A stepper's 8 mm shaft carries a belt pulley on each of two axes in a soldering robot, and the belt would overload the motor's own bearing. This part supports the shaft's free end. Make 400 a year, two per machine.

Heights are from the axis bed's mounting face, distances from the shaft's centre. The bed is an 8 mm aluminium web with its top at 32, free to be drilled on the side away from the belt. The motor's 57 mm square face lies against its underside, and a 38.3 mm hole for the motor's pilot goes through it round the shaft. The pulley's flanges are 23.3 mm across and end at 51.5. The shaft ends at 59, and a cover passes at 70.

The bearing is 8 × 16 × 5 mm and sits from 54 to 59. The belt runs at a mean height of 42.5 and pulls the shaft with about 209 N at peak, plus its pretension, always towards the idler. The part must go on after pulley and belt are in place.

Pulley and belt are already there when this part arrives, so it reaches over them from behind like a gallows. It is milled from 6061-T6 and anodised.

The upright is 14 mm thick and 28 mm wide. Its front face is 20 mm behind the shaft, which leaves 8 mm to the pulley's flange. The arm runs from 53 to 60, 1.5 mm above the pulley and 10 mm under the cover.

The bearing drops into a 16.03 mm bore from above and is set in retaining compound. A lip 1 mm thick, open to 14 mm, carries its outer ring.

Counting from the motor's face, the bearing takes about 18.5 / 32.5 of the pull, about 119 N before pretension. At 24.5 mm above the web that is 2.9 N m. Across the upright, less its two 4.5 mm screw holes, this gives about 5 MPa. M4 × 35 screws pass down through the whole upright and 7 mm into the web, which ends them 1 mm short of the motor. A 5.5 mm radius eases the inner corner.

CAD program (CadQuery, mm):

```python
"""Pulley bracket. Holds a bearing on the end of the motor's shaft, which takes most of the belt's pull"""

import cadquery as cq

CLEAR = {2: 2.4, 2.5: 2.9, 3: 3.4, 4: 4.5, 5: 5.5, 6: 6.6, 8: 9}                       # ISO 273
LEAD_IN = 0.5

WEB = (24, 32)
OUTBOARD, OUTBOARD_SEAT, OUTBOARD_V = (8, 16, 5), 16.03, 54                      # 688 bearing, set in retaining compound
OUTBOARD_TOP, OUTBOARD_SCREWS = OUTBOARD_V + OUTBOARD[2] + 1, [(-27, -8), (-27, 8)]

rear, front = OUTBOARD_SCREWS[0][0] - 7, OUTBOARD_SCREWS[0][0] + 7
bracket = (
    cq.Workplane("XZ")
    .polyline([(rear, WEB[1]), (front, WEB[1]), (front, OUTBOARD_V - 1), (12, OUTBOARD_V - 1), (12, OUTBOARD_TOP), (rear, OUTBOARD_TOP)])
    .close()
    .extrude(14, both=True)
    .edges(cq.selectors.NearestToPointSelector((front, 0, OUTBOARD_V - 1)))
    .fillet(5.5)
)
bracket = (
    bracket.faces(">Z").workplane(origin=(0, 0, 0))
    .cboreHole(OUTBOARD[1] - 2, OUTBOARD_SEAT, OUTBOARD_TOP - OUTBOARD_V)
    .faces(">Z").edges("%CIRCLE").chamfer(LEAD_IN)
)
bracket = (
    bracket.faces(">Z").workplane(origin=(0, 0, 0))
    .pushPoints(OUTBOARD_SCREWS)
    .hole(CLEAR[4])
)

result = bracket
```
